The tilting head of a welding positioner hangs on two 39.95 mm steel journals, each in a housing on a welded side frame, and the two housings never line up exactly; each needs a bearing, 600 a year in all. Measured inward from the housing's outer face, its 46 mm bore is 24 mm long, an oil hole enters from above at 7.5 mm, and the journal's 52 mm shoulder, with a 0.8 mm root radius, stands at 27.2 mm and must not rub on the housing; on one side another bush begins at 28 mm, within a 60 mm bore. Each bearing carries up to 2.3 kN, is turned by hand through at most 90° once per job, and works among grinding dust.

Slow, rare turning under a steady load suits an oiled bronze bush, turned from CuSn12 and pressed in. The pressure is 2.3 kN / (40 × 22 mm) = 2.6 MPa, so wear is no concern.

- **Flange:** 54 mm across and 3 mm thick. The journal's shoulder meets bronze instead of the housing, with 0.2 mm of end play, and 1 mm stays free before the neighbouring bush.
- **Bore:** 40.15 mm. The outside is 0.06 mm over the housing's bore, and pressing closes the bore by about as much. Some 0.14 mm of play remains, so that housings slightly out of line don't pinch the journals.
- **Oil:** a 3 mm hole leads from the housing's oil hole to a ring groove 4 mm wide.
- **Chamfers:** 0.8 mm at the flange's bore clears the journal's root radius; the same at the other end leads the bush into its housing.

The model, in CadQuery:

```python
"""Pivot bush; z = 0 lies 15 mm inward from the housing's outer face, +z points outward and +y up."""

import cadquery as cq

SHOULDER_R = 0.8
PIVOT_T = 15
PIVOT_SPIGOT_L = 9
PIVOT_BUSH_D, PIVOT_BUSH_FLANGE_D, PIVOT_BUSH_FLANGE_T = 46, 54, 3
PIVOT_PRESS, PIVOT_EASE = 0.06, 0.15  # the bore closes by the press, and leaves play for the welded frames
OIL_WAY_D, OIL_GROOVE_W, OIL_GROOVE = 3, 4, 0.6  # in the bushes
JOURNAL_D = 40


def oil_way(body, bore, z):
    """A ring groove in a bush, fed from +y."""
    groove = (
        cq.Workplane("XY", origin=(0, 0, z))
        .circle(bore / 2 + OIL_GROOVE)
        .extrude(OIL_GROOVE_W / 2, both=True)
    )
    feed = cq.Workplane("XZ", origin=(0, 0, z)).circle(OIL_WAY_D / 2).extrude(-bore)
    return body.cut(groove).cut(feed)


back, seat, bore = -PIVOT_SPIGOT_L - PIVOT_BUSH_FLANGE_T, PIVOT_BUSH_D + PIVOT_PRESS, JOURNAL_D + PIVOT_EASE

# Half section about z, with the chamfers at the seat's end and the bore's mouth
bush = (
    cq.Workplane("XZ")
    .polyline([
        (bore / 2 + SHOULDER_R, back),
        (PIVOT_BUSH_FLANGE_D / 2, back),
        (PIVOT_BUSH_FLANGE_D / 2, -PIVOT_SPIGOT_L),
        (seat / 2, -PIVOT_SPIGOT_L),
        (seat / 2, PIVOT_T - SHOULDER_R),
        (seat / 2 - SHOULDER_R, PIVOT_T),
        (bore / 2, PIVOT_T),
        (bore / 2, back + SHOULDER_R),
    ])
    .close()
    .revolve(360, (0, 0, 0), (0, 1, 0))
)

result = oil_way(bush, JOURNAL_D, PIVOT_T / 2)
```
